- Job: lead exhaust gas from the top chamber of an upright silencer out through the roof of an outdoor generator set.
- Datum: the top face of the silencer's head, on the pipe's axis; up is positive.
- Head: 3 thick, with a hole of 89.1. It carries the pipe.
- Chamber: it ends at a perforated baffle, whose top is at -280.
- Roof: top face at 401, with a hole of 102.9 round the axis.
- Rain cap, 0.64 kg: its collar clamps on 88.9 tube within 24 of the mouth. Its lid shuts on the mouth with a flat rim. As it opens, its counterweight sweeps down to 92 below the mouth, then rests against the pipe 88 below it. The lid rises about 120 above the mouth.
- Nothing may rise above 853.
- Gas at about 500 °C, condensate, rain, and -20 °C when idle.
- On the lorry, 3 g downward: 19 N from the cap.
- Needed: 1,200 a year.

Hot gas inside and rain outside would soon strip paint, so the pipe is 304 stainless, passivated after it is welded into the head. Head and cap both suit 88.9 tube, so a straight piece with a 2 wall, sawn to 690, needs no forming.

**Above the head: 505.** The mouth stands 505 - 401 = 104 over the roof. The counterweight sweeps 92 below the mouth and so clears the roof by 12. The open lid reaches about 625, well under 853. The end is cut square, so that the lid's flat rim meets it all round.

**Below the head's top face: 185.** The lower end hangs 280 - 185 = 95 over the baffle. Gas enters round it through π x 84.9 x 95 = 25,300 mm², over four times the bore's 5,660 mm², so the gap doesn't throttle it. The closed space round the pipe, 182 deep under the head, should also damp sound near 550 / (4 x 0.182) = 755 Hz. That is an estimate, still to be tested.

The part in OpenSCAD (millimetres):

```openscad
// Tailpipe. Its mouth is at z = 0, which is 505 above the top face of the silencer's head; up is positive.

$fn = 192;

EXHAUST_D = 88.9;
PIPE_WALL = 2;
TAIL_L = 690;

eps = 0.01;

bore = EXHAUST_D - 2 * PIPE_WALL;

translate([0, 0, -TAIL_L])
    difference() {
        cylinder(d = EXHAUST_D, h = TAIL_L);
        translate([0, 0, -eps])
            cylinder(d = bore, h = TAIL_L + 2 * eps);
    }
```
